- Carries a free-running front wheel of a rover on its steering post.
- Datum: the hub's rim face, outward positive. The tyre's middle is at +3 mm.
- The post is a 36 mm round bar with its axis at −94 mm and a 20 mm cross hole. The axle is welded to it.
- Two 6205 bearings (25 × 52 × 15) sit at −36 to −21 and at 0 to +15, with a loose spacer between. Their inner rings measure about 33.6 mm outside.
- A washer of 17 mm bore and 5 mm thickness and an M16 lock nut, 19.6 mm high, clamp the rings.
- Shock load 1.5 kN upward at the tyre.
- 120 a year.

Everything here lies on one axis, so it is a turned piece, in S355 because it is welded and bent at the same place. At the post's face, 79 mm from the tyre's middle, the shock gives 1.5 kN × 79 mm = 119 Nm. If the 19.9 mm shank took all of it, the stress would be about 153 MPa.

The shank runs right through the post, 36 mm, so it is held over its full length and not just by the weld. Next comes a 31 mm collar. It gives the inner ring a shoulder and stays below the ring's 33.6 mm, clear of the seal.

The seat is 24.98 mm, so the rings slide on by hand. It stops at +14, 1 mm short of the outer bearing's face, so the nut clamps the rings and not the axle. A 16.8 mm pilot centres the washer. A relief follows, then M16 to +42, 2.4 mm past the nut.

The part in FreeCAD (millimetres):

```python
"""Stub axle."""

import FreeCAD as App
import Part
from FreeCAD import Vector

SEAT_Y = 312
B6205 = (25, 52, 15)
BEARING_GAP = 21  # between the two bearings of a wheel
AXLE_THREAD = 16
AXLE_END = 42
SLIP = 0.02
KINGPIN_Y = 218
KINGPIN_D = 36
STUB_SHANK = 20


def profile(*corners):
    """The half section of a round piece: corners (diameter, z), or (diameter, z, chamfer)."""
    points, path = [Vector(c[0] / 2, 0, c[1]) for c in corners], []
    for k, (point, corner) in enumerate(zip(points, corners)):
        beside = (points[k - 1], points[(k + 1) % len(points)])
        path += [point + (other - point).normalize() * corner[2] for other in beside] if len(corner) > 2 else [point]
    return Part.Face(Part.makePolygon(path + [path[0]]))


def axle_end():
    """From the end of the 25 mm slip seat to the axis: pilot for the washer, relief and thread for the M16 nut; z = 0 is the hub's face."""
    seat = B6205[2] - 1
    return [(B6205[0] - SLIP, seat, 0.5), (16.8, seat), (16.8, seat + 3), (AXLE_THREAD - 3, seat + 3), (AXLE_THREAD - 3, seat + 7), (AXLE_THREAD, seat + 7),
            (AXLE_THREAD, AXLE_END, 1.5), (0, AXLE_END)]


back, collar, shoulder = KINGPIN_Y - KINGPIN_D / 2 - SEAT_Y, KINGPIN_Y + KINGPIN_D / 2 - SEAT_Y, -BEARING_GAP - B6205[2]
section = profile((0, back), (STUB_SHANK - 0.1, back, 1), (STUB_SHANK - 0.1, collar), (31, collar, 1), (31, shoulder, 0.5), (B6205[0] - SLIP, shoulder), *axle_end())
axle = section.revolve(Vector(0, 0, 0), Vector(0, 0, 1), 360)

result = axle
Part.show(result)
```
